- A crosswise brace under a guitar's soundboard, just behind the bridge. It holds the board up against the strings and must stay light.
- Datum: the soundboard's underside on the guitar's middle line.
- Soundboard: 2.5 mm spruce, underside arched across to a radius of 3,597 mm, highest at the middle.
- Sides: inner faces 203.3 mm out at the brace's centre line, and slightly slanted to it.
- Linings: strips 6 mm thick and 15 mm high inside the sides. They may be notched for the brace's ends.
- Two short lengthwise bars, 8 mm wide and 10 mm high, butt against its front face 48 mm either side of the middle. Each pushes down with 32 N, for good.
- Environment: 35 to 75% relative humidity.
- Needed: 1,000 a year.

Spruce gives the most stiffness for its weight, with straight grain along the brace. It is routed, 8 mm wide and 18 mm high at the middle, with its glue face cut to the soundboard's arch so that nothing is sprung into place.

The ends are scooped over the last 60 mm down to 4 mm. That frees the soundboard's edge to move and needs only a shallow notch in the linings. The scoop is also the weakest place. About 20 mm from the support the brace is 5.5 mm high, so the stress is 32 x 20 / (8 x 5.5² / 6) = 16 MPa, even without help from the soundboard. Straight-grained spruce breaks at roughly four times that.

The crest is rounded to 3 mm, so that no sharp edge is left to splinter. At the middle this costs about 7% of the brace's stiffness and saves under 3% of its weight. The ends are mitred to the sides with 0.5 mm of room, so the brace can't push them out.

The model, in CadQuery:

```python
"""Top brace 1, drawn upside down: the origin is the middle of its glue face, z points down into the guitar and y toward the neck."""

from math import atan2, cos, radians, sin, sqrt, tan
import cadquery as cq

TAIL_FLAT = 60
BOUT = [(360, 11), (130, 42), (140, 74)]  # radius and turn of the outline's arcs, from the end block
TOP_T = 2.5
SIDE_T = 2.5
CREASE_Y = 150
TAIL_SLOPE = 2
TOP_R = 3600
BRACE_W, CREST_R, SCOOP_L, BRACE_END, BRACE_ROOM = 8, 3, 60, 4, 0.5

y, height = 135, 18  # place, from the guitar's tail, and height


def crossing(inset, y):
    """Half width of the outline, drawn in by inset, where its last arc passes y, and its lean (dx/dy) there."""
    cx, cy = TAIL_FLAT / 2, BOUT[0][0]
    heading = 0
    for (radius, turn), (next_radius, _) in zip(BOUT, BOUT[1:]):
        heading += radians(turn)
        cx += (radius - next_radius) * sin(heading)
        cy -= (radius - next_radius) * cos(heading)
    reach = sqrt((BOUT[-1][0] - inset) ** 2 - (y - cy) ** 2)
    return cx + reach, (cy - y) / reach


def top_r(y, depth=0):
    """Radius of the top's arch at y, on the tail side of the crease."""
    angle = radians(TAIL_SLOPE)
    return TOP_R + (y - CREASE_Y) * tan(angle) - depth * cos(angle)


def brace_profile(half, height, arch):
    """A brace from the side: glue face arched up from the x axis, ends scooped down to a seat for the lining's notch."""
    seat_x, tip_x = half - BRACE_W, half + BRACE_W
    seat_z, tip_z = (arch - sqrt(arch**2 - x**2) for x in (seat_x, tip_x))
    seat_top, tip_top = seat_z + BRACE_END, tip_z + BRACE_END
    crest_x = half - SCOOP_L

    # the scoop leaves the seat level and rises to the crest
    run, rise = seat_x - crest_x, height - seat_top
    scoop_r = (run**2 + rise**2) / (2 * rise)
    half_turn = atan2(rise, run)
    mid_x = seat_x - scoop_r * sin(half_turn)
    mid_z = seat_top + scoop_r * (1 - cos(half_turn))

    return (
        cq.Workplane("XZ")
        .moveTo(-tip_x, tip_z)
        .threePointArc((0, 0), (tip_x, tip_z))
        .lineTo(tip_x, tip_top)
        .lineTo(seat_x, seat_top)
        .threePointArc((mid_x, mid_z), (crest_x, height))
        .lineTo(-crest_x, height)
        .threePointArc((-mid_x, mid_z), (-seat_x, seat_top))
        .lineTo(-tip_x, tip_top)
        .close()
    )


def make_brace(y, height, arch):
    half, lean = crossing(SIDE_T + BRACE_ROOM, y)
    w = BRACE_W / 2
    back, front = half + lean * w, half - lean * w  # half lengths at +y, the face toward the bridge, and at -y: the ends are mitred to the sides
    profile = brace_profile(half, height, arch).extrude(BRACE_W, both=True)
    return (
        cq.Workplane("XY")
        .polyline([(-front, -w), (front, -w), (back, w), (-back, w)])
        .close()
        .extrude(height, both=True)
        .edges(">Z and |X")
        .fillet(CREST_R)
        .intersect(profile)
    )


result = make_brace(y, height, top_r(y, TOP_T))
```
